Each side brush of a floor robot hangs from a greased three-stage gear train whose lower housing, the same piece left and right (200,000 a year), stands on the chassis in floor dust. With the brush axis at the chassis floor as datum (mm), the 2.5 thick floor has an 11.2 hole on the axis and a 5.4 hole at (13, −7.5), posts for 2.9 mm screws end at (8, ±26), 15.5 up, a felt ring rubs at −2.5, and a cover closes at 17.5. Inside turn gears of 12.3 tip radius on the axis and on 2 mm pins at (13, −7.5) and (13, 7.5), whose undersides lie at 4.3 and 7.8; the output shaft runs in a 6 x 8 x 8 bush under a cup 16.4 wide, with 17 N of tooth force at 0.2 N m.

Three shafts must keep their 15 mm spacing under load, so this is a PA6-GF30 moulding. Its walls are about 1.6 mm thick and stand 12.9 mm from each axis at the floor, 0.6 mm clear of the teeth.

An 11 mm spigot centres the case in the chassis and ends flush with the underside, where the felt runs. A 5 mm dowel in the 5.4 mm hole only sets the angle, so the two do not fight. Turned half round, the same piece fits the other side.

The bush is pressed into a 7.94 mm bore, 7.5 mm deep, that runs down into the spigot. This gives the overhung brush a long bearing without raising the case, and the boss round it fits inside the gear's cup.

Bosses carry the idlers at their two heights and grip the pins in 1.98 mm holes. A 2 mm flange at the rim rests its ears on the posts; the mould parts below it.

The part in OpenSCAD (millimetres):

```openscad
// Side gearcase.

$fn = 144;
eps = 0.01;

WALL = 2;
THIN = 1.6;
DRAFT = 1;
PLAY = 0.2;  // running clearance of mouldings
LEAD = 0.4;  // lead-in chamfer
FLOOR_Z = 12;
CLEAR = 3.2;
GRIP = 0.06;  // interference of a press fit in plastic
PIN_GRIP = 0.02;  // on a thin pin
GEAR_PIN_D = 2;
BUSH = [6, 8, 4];  // bore, outside, length of the sintered bushes
SIDE_BUSH = [6, 8, 8];
SIDE_HUB_Z = [3.6, 8.5];
SIDE_STAGES = [for (i = [0:2]) [0.5, 12, 48]];  // 64 to 1
SIDE_R = 14.7;
SIDE_RIM = 17.5;
SIDE_EARS = [[8, 26], [8, -26]];
SIDE_BUSH_Z = -1.9;
SIDE_LEVELS = [4.3, 7.8];
SIDE_PIN_Z = [0.8, 2];

function polar(r, angle) = [r * cos(angle), r * sin(angle)];
function centres(stage) = stage[0] * (stage[1] + stage[2]) / 2;

ORIGIN = [0, 0];
SIDE_AXLES = [ORIGIN, polar(centres(SIDE_STAGES[0]), 30), polar(centres(SIDE_STAGES[2]), -30)];
SIDE_PINS = [SIDE_AXLES[2], SIDE_AXLES[1]];
SIDE_BUSH_TOP = SIDE_BUSH_Z + SIDE_BUSH[2] - 0.5;

// The band round the three axles, from a round body at each.
module side_hull() {
    hull()
        for (at = SIDE_AXLES)
            translate(at) children();
}

module side_flange() {
    side_hull() circle(SIDE_R + 0.2);
    hull()
        for (at = SIDE_EARS)
            translate(at) circle(3.8);
}

// Straight holes down from z0, with a lead-in at the mouth.
module bore(d, z0, z1, lead = LEAD) {
    translate([0, 0, z1])
        cylinder(d = d, h = z0 - z1 + eps);
    if (lead > 0)
        translate([0, 0, z0 - lead])
            cylinder(r1 = d / 2, r2 = d / 2 + lead + eps, h = lead + eps);
}

// Straight pins down from z0, with a lead-in at the tip z1.
module peg(d, z0, z1, lead = LEAD) {
    rotate_extrude()
        polygon([
            [0, z1], [d / 2 - lead, z1], [d / 2, z1 + lead],
            [d / 2, z0 + eps], [0, z0 + eps]
        ]);
}

// Round posts, d across at the free end z1.
module boss(d, z0, z1) {
    h = abs(z1 - z0);
    translate([0, 0, z0])
        rotate([z1 < z0 ? 180 : 0, 0, 0])
            translate([0, 0, -eps])
                cylinder(r1 = d / 2 + (h + eps) * tan(DRAFT), r2 = d / 2, h = h + eps);
}

// A pocket whose floor is rounded into its walls.
module pocket(r, floor_z, top_z, fillet_r, steps = 16) {
    h = top_z + eps - floor_z;
    x = r - fillet_r * (1 - sin(DRAFT)) / cos(DRAFT);
    side_hull()
        rotate_extrude()
            polygon(concat(
                [[0, floor_z]],
                [for (i = [0:steps])
                    [x, floor_z + fillet_r] + polar(fillet_r, -90 + (90 - DRAFT) * i / steps)],
                [[r + h * tan(DRAFT), floor_z + h], [0, floor_z + h]]
            ));
}

module shell() {
    h = SIDE_RIM - WALL + eps;
    difference() {
        union() {
            side_hull()
                cylinder(r1 = SIDE_R - 0.2, r2 = SIDE_R - 0.2 + h * tan(DRAFT), h = h);
            translate([0, 0, SIDE_RIM - WALL])
                linear_extrude(WALL) side_flange();
        }
        pocket(SIDE_R - 1.8, WALL, SIDE_RIM, THIN / 2);
    }
}

module side_gearcase() {
    difference() {
        union() {
            shell();
            peg(11, 0, SIDE_HUB_Z[1] + 1 - FLOOR_Z);
            boss(SIDE_BUSH[1] + 2 * THIN, WALL, SIDE_BUSH_TOP);
            translate(SIDE_AXLES[2])
                boss(5, 0, -2.4);  // clocks the case in the chassis
            for (i = [0:1])
                translate(SIDE_PINS[i])
                    boss(4.3, WALL, SIDE_LEVELS[i] - PLAY);
        }
        bore(SIDE_BUSH[1] - GRIP, SIDE_BUSH_TOP, SIDE_BUSH_Z);
        bore(BUSH[0] + 0.6, 0, -3, lead = 0);
        for (i = [0:1])
            translate(SIDE_PINS[i])
                bore(GEAR_PIN_D - PIN_GRIP, SIDE_LEVELS[i] - PLAY, SIDE_PIN_Z[i], 0.3);
        for (at = SIDE_EARS)
            translate(at)
                bore(CLEAR, SIDE_RIM, SIDE_RIM - WALL - eps, 0);
    }
}

side_gearcase();
```
